Beside the open front of a drone's cage, a short post links the lower ring to the joint that carries an arm and a guard hoop. Datum: the lower joint's centre, with Z up along the post.

- It stands in two coaxial sockets of 5.3 mm bore.
- The lower socket runs from Z = 3.5 to 14 mm, and the upper one from 42 to 52.5 mm.
- The upper joint is pushed on after the post is in place.
- An obstacle may press sideways on the free length between the sockets with 50 N.
- The craft carries radio aerials, and flies in damp air with conducting soot.
- The shop stocks no carbon fibre.
- 200 are needed a year.

Sideways load decides this post. Its free length is 28 mm. With the ends taken as hinged, 50 N at the middle gives 50 × 28 ÷ 4 = 350 N·mm.

I use a 5 mm tube with a 1 mm wall. Its section modulus is 10.7 mm³, so the stress is 33 MPa, well within what 40% glass-filled PPS bears. A solid rod would be only 15% stronger and over half as heavy again.

The material doesn't conduct or shade the aerials, and damp does it little harm. The tube is sawn from stock to 48 mm. Adhesive holds poorly on smooth PPS, so the last 10 mm at each end is roughened with abrasive paper and degreased before bonding. The length puts 10 mm in each socket and leaves 0.5 mm before each floor. The 0.3 mm of play in the bore takes adhesive.

The model, in FreeCAD:

```python
"""Upright post. Z = 0 is its lower end, which stands 4 mm above the lower joint's centre."""

import FreeCAD as App
import Part
from FreeCAD import Vector

LOWER_Z, WAIST_Z = 84, 140
POST_D = 5
POST_WALL = 1
ROD_STOP = 4  # rods end this far from a node's centre

d = POST_D
wall = POST_WALL
length = WAIST_Z - LOWER_Z - 2 * ROD_STOP

outer = Part.makeCylinder(d / 2, length)
bore = Part.makeCylinder(d / 2 - wall, length + 2, Vector(0, 0, -1))

result = outer.cut(bore)
Part.show(result)
```
